In an outer-rotor fan motor this part carries the magnets round the stator, closes their magnetic circuit, and passes 1.47 N·m to the wheel at 2,435 rpm. Heights count from the shoulder of a hub with a 19.9 mm spigot: eight magnets reach 48.45 mm radius from 12 to 58, with 0.3 T in the gap at radius 42.7 over a 40 mm stator; the wheel's flange, 102.15 mm bore, sits from 64.7 to 69.2; a fixed skirt of 47 mm radius dips down to 67 from a ceiling at 73. Condensate must drain when the hub is lowest, clear of coils outside a fixed baffle of 22 mm inner radius; 20,000 a year.

Magnetic return and structure can be the same wall if it is soft steel, so this is a deep-drawn cup of DC01, 2.5 mm thick. Half a pole's flux gives 0.3 × 16.8 × 40/(2.5 × 46) = 1.75 T in it. That is near saturation; more wall would help the motor but add mass.

The cup is 102 mm outside, which slips into the flange, and 97 mm inside, which leaves 0.05 mm behind the magnets for glue. Its rim ends 71 mm above the hub's shoulder. It then overlaps the fixed skirt by 4 mm and ends about 2 mm below the ceiling.

The blank is about 190 mm across, 1.9 times the cup's diameter, so it is drawn in two steps. The inner corner has an 8 mm radius, over three thicknesses, and ends below the magnets.

A 20 mm centre hole takes the hub. Six 3 mm holes at 17 mm radius, inside the baffle, let water out away from the coils.

The model, in CadQuery:

```python
"""Rotor cup. The hub's shoulder rests on its inner floor, at z = 33."""

import cadquery as cq

CUP_R, CUP_T, CUP_Z, CUP_TOP, CUP_BEND = 51, 2.5, 30.5, 104, 10.5
DRAINS, DRAIN_D, DRAIN_R = 6, 3, 17  # inside the fixed baffle; they also let the cooling air out
HUB_D = 20

cup = (
    cq.Workplane("XY", origin=(0, 0, CUP_Z))
    .circle(CUP_R)
    .extrude(CUP_TOP - CUP_Z)
    .faces("<Z")
    .edges()
    .fillet(CUP_BEND)
    .faces(">Z")
    .shell(-CUP_T)
)
cup = cup.faces("<Z").workplane(origin=(0, 0, CUP_Z)).hole(HUB_D)
cup = (
    cup.faces("<Z")
    .workplane(origin=(0, 0, CUP_Z))
    .polarArray(DRAIN_R, 0, 360, DRAINS)
    .hole(DRAIN_D)
)

result = cup
```
